- Holds the thrust bearings at the foot of a vertical ball screw in a wafer-cassette lift.
- Datum: the screw's axis, and a locating pin square to it; plus is toward the head and toward the operator.
- Column floor: 30 below the axis. The 4 mm pin stands 5 out of it. Two M5 screws come up through it beside the pin, ±15 sideways, and reach 7.5 in. The support must swivel on the pin while the screw is lined up.
- Bearings: two angular contact, 10 × 26 × 8, back to back, from −7 to +9 along the axis.
- Cap on the head side: 36 square, four M3 screws on a 26 square, a 25.9 spigot 2.3 long that must clamp the outer rings.
- A 14 mm spacer turns on the foot side.
- Room: end wall at −13, side walls at −49 and +24, corners of radius 8.5. At the bottom of the travel a guide block of the carriage comes over the support, from +15 sideways and 19.3 above the axis.
- Thrust: 330 N peak.
- 18 to 28 °C. 150 a year.

Thrust acts 30 above the floor and tries to tip the block. The M5 screws sit 11 from its edge, so they see 330 × 30 / 11 = 900 N between them, which two M5 hold easily.

The block is milled from C45 bar, 42 wide, 48 high and 22 thick, and blackened. C45 expands nearly as the bearing rings do, so their fit hardly changes between 18 and 28 °C. Foot and bearing seat are cut in one set-up, which keeps the axis parallel to the floor.

The seat is 18 deep for 16 of bearings. The cap's 2.3 spigot therefore meets the rings while its flange is still 0.3 off the face. At the foot side a 22 bore leaves a shoulder 2 wide under the outer ring and clears the spacer.

The pin enters a reamed 4.02 hole in the foot, on which the block swivels. The two upright edges at the foot end are chamfered by 3. Square, one would touch the bay's round corner; now it clears by 1.5.

CAD program (OpenSCAD, mm):

```openscad
// Fixed support, drawn with the screw upright, as in use.
// The origin is on the screw's axis at the block's foot-end face; the pin stands at z = 11.
// +z is toward the head, +x toward the operator, +y away from the column's floor.

$fn = 96;

PITCH = [[2, 0.4], [2.5, 0.45], [3, 0.5], [4, 0.7], [5, 0.8], [6, 1]];
BLIND_THREAD = [[2, 5], [3, 7], [4, 8], [5, 9.5], [6, 12]];
DRILL_POINT = 0.3;
LEAD_IN = 0.5;
DOWEL_D = 4;
DOWEL_L = 12;
DOWEL_OUT = 5;
DOWEL_SLIP = DOWEL_D + 0.02;
COL_Z = 51;  // middle plane of column, screw, motor and mounting face
FLOOR_Z = 21;
SCREW_X = [37, 343];
THRUST_BEARING = [10, 26, 8];
SUPPORT_W = 42;
SUPPORT_TOP = 18;
SUPPORT_SCREW_PITCH = 30;
FIXED_T = 22;
FIXED_CORNER = 3;  // chamfers keep the fixed support 1.5 clear of the foot bay's round corner
CAP_SCREW_PITCH = 26;
CAP_BORE = 22;
CAP_SPIGOT = 2.3;
CAP_GAP = 0.3;  // under the cap's flange, so that its spigot clamps the outer rings
CAP_X = SCREW_X[0] + CAP_SPIGOT;
FIXED_X = CAP_X - CAP_GAP - FIXED_T;
THRUST_X = SCREW_X[0] - 2 * THRUST_BEARING[2];
eps = 0.01;

// Holes go down from a mouth at z = 0.
module drill(d, depth) {
    translate([0, 0, -depth])
        cylinder(d = d, h = depth + eps);
}

// Blind hole that ends in the drill's point.
module pilot(d, depth) {
    rotate_extrude()
        polygon([
            [0, -depth - DRILL_POINT * d],
            [d / 2, -depth],
            [d / 2, eps],
            [0, eps]
        ]);
}

// Blind thread; the tap drill goes three pitches deeper.
module tap(m) {
    depth = lookup(m, BLIND_THREAD);
    pitch = lookup(m, PITCH);
    drill(m, depth);
    pilot(m - pitch, depth + 3 * pitch);
}

// Blind hole, reamed one deeper than the pin goes.
module dowel_hole(d) {
    pin_length = d > DOWEL_D ? DOWEL_OUT : DOWEL_L - DOWEL_OUT;
    drill(d, pin_length + 1);
    pilot(DOWEL_D - 0.2, pin_length + 2.5);
}

// An H7 bore with a lead-in.
module bored_seat(d, depth) {
    drill(d, depth);
    translate([0, 0, -LEAD_IN])
        cylinder(d1 = d, d2 = d + 2 * (LEAD_IN + eps), h = LEAD_IN + eps);
}

// A block round the screw's axis that stands on the channel floor.
module support_block(t, corner) {
    w = SUPPORT_W / 2;
    translate([0, SUPPORT_TOP, 0])
        rotate([90, 0, 0])
            linear_extrude(height = SUPPORT_TOP + COL_Z - FLOOR_Z)
                polygon([
                    [-w + corner, 0],
                    [w - corner, 0],
                    [w, corner],
                    [w, t],
                    [-w, t],
                    [-w, corner]
                ]);
}

difference() {
    support_block(FIXED_T, FIXED_CORNER);

    // screwed from behind, with a dowel in the middle
    translate([0, FLOOR_Z - COL_Z, FIXED_T / 2])
        rotate([90, 0, 0]) {
            for (a = [-1, 1])
                translate([a * SUPPORT_SCREW_PITCH / 2, 0, 0])
                    tap(5);
            dowel_hole(DOWEL_SLIP);
        }

    translate([0, 0, -eps])
        cylinder(d = CAP_BORE, h = FIXED_T + 2 * eps);

    translate([0, 0, FIXED_T]) {
        bored_seat(THRUST_BEARING[1], FIXED_X + FIXED_T - THRUST_X);
        for (a = [-1, 1], b = [-1, 1])
            translate([a * CAP_SCREW_PITCH / 2, b * CAP_SCREW_PITCH / 2, 0])
                tap(3);
    }
}
```
